A gear motor winds the closing spring of a circuit breaker. Its crank carries a roller that rocks an arm, and the arm advances a ratchet by one 15 degree tooth a turn.
- The arm pivots 100.2 mm from the motor's axis. It must swing 19 to 20 degrees, so that its pawl drops safely behind the next tooth.
- Depths count forward from the mounting plate. The motor's shaft is 8 mm thick and ends at 17 mm; it has a flat 3 mm from its axis.
- The rocking arm begins at 18 mm, and the roller runs in its plane.
- The roller turns on a shoulder screw with an M6 thread 11 mm long.
- The motor gives 2.7 N m at 110 rpm, and 8 N m at its peak.
- The crank must not slip on the shaft in 10,000 windings.
- Plan for 600 a year.

The swing fixes the throw: 100.2 x sin 9.8° = 17 mm, which rocks the arm by 19.5 degrees, 4.5 more than a tooth.

At the motor's peak the roller sees 8 / 0.017 = 470 N, which is little for a solid steel crank. Its thickness follows from the screw and the shaft instead. At 15 mm it takes the whole 11 mm of thread and grips the shaft from 2 mm in front of the plate right to its end, 1 mm short of the rocking arm.

An M5 set screw, 8 mm long, presses on the shaft's flat. It needs a locking patch on its thread, since the load comes and goes with each turn and could work a plain screw loose within the 10,000 windings. The hub's radius of 11 mm lets that screw end flush with the rim (3 + 8). The roller's end is rounded to 7 mm, which leaves 4 mm round the thread.

The outline is laser-cut from C45 plate and zinc-plated. The set screw's hole is drilled before the bore is reamed, so no burr stays in the bore.

The part in CadQuery (millimetres):

```python
"""Motor crank.

Its rear face lies on z = 0, which is 2 mm in front of the mounting plate, and z runs forward.
MOTOR_CRANK_Y counts from the breaker's middle, negative toward the front; the plate's front face is at -35.
"""

from math import acos, cos, sin
import cadquery as cq

MOTOR_THROW = 17
MOTOR_CRANK_Y = (-37, -52)
MOTOR_CRANK_T, MOTOR_SHAFT_D, SET_SCREW_D, ROLLER_SCREW = MOTOR_CRANK_Y[0] - MOTOR_CRANK_Y[1], 8, 5, (8, 6)  # the last: shoulder and thread


def arm(ra, rb, throw):
    """Two circles and the tangents between them."""
    side = acos((ra - rb) / throw)
    c, s = cos(side), sin(side)
    return (
        cq.Workplane("XY")
        .moveTo(ra * c, ra * s)
        .threePointArc((-ra, 0), (ra * c, -ra * s))
        .lineTo(throw + rb * c, -rb * s)
        .threePointArc((throw + rb, 0), (throw + rb * c, rb * s))
        .close()
    )


crank = arm(11, 7, MOTOR_THROW).extrude(MOTOR_CRANK_T)
crank = crank.cut(cq.Workplane("XY").circle(MOTOR_SHAFT_D / 2).extrude(MOTOR_CRANK_T))
crank = crank.cut(cq.Workplane("XY").center(MOTOR_THROW, 0).circle(ROLLER_SCREW[1] / 2).extrude(MOTOR_CRANK_T))

# set screw, from the shaft out through the rim
set_screw = cq.Workplane("YZ", origin=(0, 0, MOTOR_CRANK_T / 2)).circle(SET_SCREW_D / 2).extrude(-12)
crank = crank.cut(set_screw)

result = crank
```
